Warm nitrogen, up to 95 °C, enters a round steel bowl through a plastic manifold bolted to the outside of its wall. Something has to seal that joint, and must not shed into the gas, which blows on clean wafers.

Sizes in mm, from the joint's centre, u along the bowl's axis:
- Bowl wall: outer radius 192.5, with two holes of 14 at u = ±12.5.
- Manifold foot: 84 x 26 with 3 mm corners, hollowed to a radius of 194.1. Its gas chamber is a round-ended slot, 40 x 15.
- Two M5 studs at u = ±32, each with a weld collar 9 across at the wall.

With the nuts down, the gap is 1.6 everywhere. Gas pressure in the joint is low. Yearly need: 200.

At 95 °C, and next to clean wafers, FKM is a safe choice: it bears far more heat and sheds little. The gap is even, so a flat sheet will do; it bends to the bowl's curve as it is clamped.

I make it 2 mm thick. Closed to 1.6 mm, it is squeezed by 0.4 / 2 = 20 %, enough to seal. Rubber keeps its volume, so the 5.5 mm strips along the slot widen to 5.5 x 2 / 1.6 = 6.9 mm, about 0.7 mm to each side. The outline is that of the manifold's foot, 84 x 26, and the middle is open by the same 40 x 15 slot as the chamber, which clears the wall's holes by 0.5 mm until the nuts are tightened. Clamped, the rubber laps over their edges by about 0.2 mm, too little to hinder the gas.

The stud holes are 10 mm, not 5, because the rubber has to lie flat round the weld collars. That leaves 7 mm of rubber between slot and stud hole, and 5.5 mm along the sides.

FKM gives off hydrogen fluoride under a laser, so it is cut with a steel-rule die.

The part in FreeCAD (millimetres):

```python
"""Drying gasket."""

import FreeCAD as App
import Part
from FreeCAD import Vector

DRY_PORT = 14
DRY_PITCH = 25
DRY_STUDS = (-32, 32)
MANIFOLD_W = 26
DRY_L = 84
GASKET_T = 2
GASKET_STUD_HOLE = 10
MANIFOLD_CORNER = 3


def block(w, h, z0, z1, radius):
    box = Part.makeBox(w, h, z1 - z0, Vector(-w / 2, -h / 2, z0))
    corners = [e for e in box.Edges if e.BoundBox.XLength < 0.01 and e.BoundBox.YLength < 0.01]
    return box.makeFillet(radius, corners)


def bore(d, z0, z1, places):
    return [Part.makeCylinder(d / 2, z1 - z0, Vector(x, y, z0)) for x, y in places]


def gas_chamber(z0, z1):
    x = DRY_PITCH / 2
    r = (DRY_PORT + 1) / 2
    outline = Part.Wire([
        Part.LineSegment(Vector(-x, -r, z0), Vector(x, -r, z0)).toShape(),
        Part.Arc(Vector(x, -r, z0), Vector(x + r, 0, z0), Vector(x, r, z0)).toShape(),
        Part.LineSegment(Vector(x, r, z0), Vector(-x, r, z0)).toShape(),
        Part.Arc(Vector(-x, r, z0), Vector(-x - r, 0, z0), Vector(-x, -r, z0)).toShape(),
    ])
    return Part.Face(outline).extrude(Vector(0, 0, z1 - z0))


gasket = block(DRY_L, MANIFOLD_W, -GASKET_T, 0, MANIFOLD_CORNER)
gasket = gasket.cut(gas_chamber(-GASKET_T, 0))
for hole in bore(GASKET_STUD_HOLE, -GASKET_T, 0, [(u, 0) for u in DRY_STUDS]):
    gasket = gasket.cut(hole)

result = gasket
Part.show(result)
```
